- Job: carries the payload and the fuel tank inside an unmanned aircraft's fuselage.
- Datum: x aft from the front frame's rear face, y from the centre plane, z up from the floor's underside.
- Front frame: 6 mm thick, with two slots 40.4 mm wide at y ±125. Two M8 cap screws stand out of it at y ±22, z 8, and are tightened from behind.
- Supporting frames at x 584, 1035, 1268, 1373 and 1639. The narrowest opening is 336.2 mm wide.
- Four bearers, 9 wide and 21 deep, are bonded below at y ±60 and ±115, from x 0 to 580.
- Payload: 80 kg between x 0 and 580, tied by straps 35 mm wide at x 129, 309 and 489.
- Tank: 55 kg full, between x 592 and 1630.
- All loads at 4.1 g: in a hard landing each main wheel pushes up with 4300 N while the wing still carries the aircraft's 280 kg. Stress at most 0.6 of the material's strength. Dry bay, some petrol vapour.
- 30 a year.

The floor has to be light, flat and stiff between frames, so it is 6 mm birch plywood cut by laser. The face grain has to run fore and aft: that way the plywood breaks at about 50 MPa, and 30 MPa is allowed. It is 336 mm wide and runs in one piece to the last frame. Two 40 mm tabs locate it in the front frame, and a notch 90 wide and 60 deep clears the screw heads and the key.

Under the payload, plywood and bearers work as one section. 80 kg at 4.1 g gives 233 N m over the 580 mm span, or about 35 MPa at the lower edge of four bearers, which is too much. Two more of the same size, bonded on at y ±88, are therefore asked of the bearers' designer; six bring it down to 25 MPa. The floor has no slot or notch in their way. Six slots of 40 x 8 take the straps.

Under the tank, three rows of slots take out weight in the three short spans. They are 75 to 80 mm wide. The longest span, 451 mm, has none. It carries about 24 kg of tank and fuel: 54 N m on the full width is 27 MPa, but three slots of only 50 mm would leave 186 mm and 49 MPa, which is too much. In the last span the slots are 75 mm wide, and 19 N m on the remaining 111 mm is 28 MPa; at 85 mm they would leave 81 mm and 39 MPa.

The model, in CadQuery, is of the floor alone, without the bearers:

```python
"""Floor. Carries payload and tank; the small slots take the payload's straps, and the long ones lighten it under the tank.

Here x runs aft from the aircraft's nose, with the front frame's rear face at x 1071, and z = 0 is the middle of the plywood, 3 mm above its underside."""

import cadquery as cq

PLY = 6
HINGE_X = 2290


def both(*values):
    return [sign * value for value in values for sign in (-1, 1)]


SPAR_X = -150
SPAR_W = 40
BACK_SPAR_X = 20
BACK_SPAR_W = 30
WING_LUG_T = 12
LEG_X = 1025
LEG_BLOCK_BACK = 40
LEG_FRAME_T = 6
WING_FRAME_T = 4
WOOD_FRAME_T = 9
LEG_FRAME_X = LEG_X + LEG_BLOCK_BACK + LEG_FRAME_T / 2
BAY_FRAME_X = 1655
GEAR_FRAME_X = 2444
TANK_FRAME_X = 2710
SPAR_FRAME_X = HINGE_X + SPAR_X - SPAR_W / 2 - WING_LUG_T - WING_FRAME_T / 2
BACK_FRAME_X = HINGE_X + BACK_SPAR_X + BACK_SPAR_W / 2 + WING_LUG_T + WING_FRAME_T / 2
FLOOR_HALF = 168
FLOOR_TAB_Y = 125
TANK_FRAME_XS = (BAY_FRAME_X, SPAR_FRAME_X, BACK_FRAME_X, GEAR_FRAME_X, TANK_FRAME_X)
FLOOR_SLOT_WIDTHS, FLOOR_SLOT_Y, FLOOR_SLOT_LAND = (75, 80, 75), 105, 12  # between those frames, from the second on; the longest span needs its full width

front = LEG_FRAME_X + LEG_FRAME_T / 2
back = TANK_FRAME_X + WOOD_FRAME_T / 2

floor = (
    cq.Workplane("XY")
    .center((front + back) / 2, 0)
    .rect(back - front, 2 * FLOOR_HALF)
    .extrude(PLY / 2, both=True)
)
tabs = (
    cq.Workplane("XY")
    .pushPoints([(front - LEG_FRAME_T / 2, y) for y in both(FLOOR_TAB_Y)])
    .rect(LEG_FRAME_T, 40)
    .extrude(PLY / 2, both=True)
)
notch = (
    cq.Workplane("XY")
    .center(front + 20, 0)
    .rect(80, 90)
    .extrude(PLY, both=True)
    .edges("|Z")
    .fillet(10)
)
strap_slots = (
    cq.Workplane("XY")
    .pushPoints([(x, y) for x in (1200, 1380, 1560) for y in both(140)])
    .slot2D(40, 8)
    .extrude(PLY, both=True)
)
floor = floor.union(tabs).cut(notch).cut(strap_slots)

for first, last, width in zip(TANK_FRAME_XS[1:], TANK_FRAME_XS[2:], FLOOR_SLOT_WIDTHS):
    slots = (
        cq.Workplane("XY")
        .pushPoints([((first + last) / 2, y) for y in (0, *both(FLOOR_SLOT_Y))])
        .slot2D(last - first - 2 * FLOOR_SLOT_LAND, width)
        .extrude(PLY, both=True)
    )
    floor = floor.cut(slots)

result = floor
```
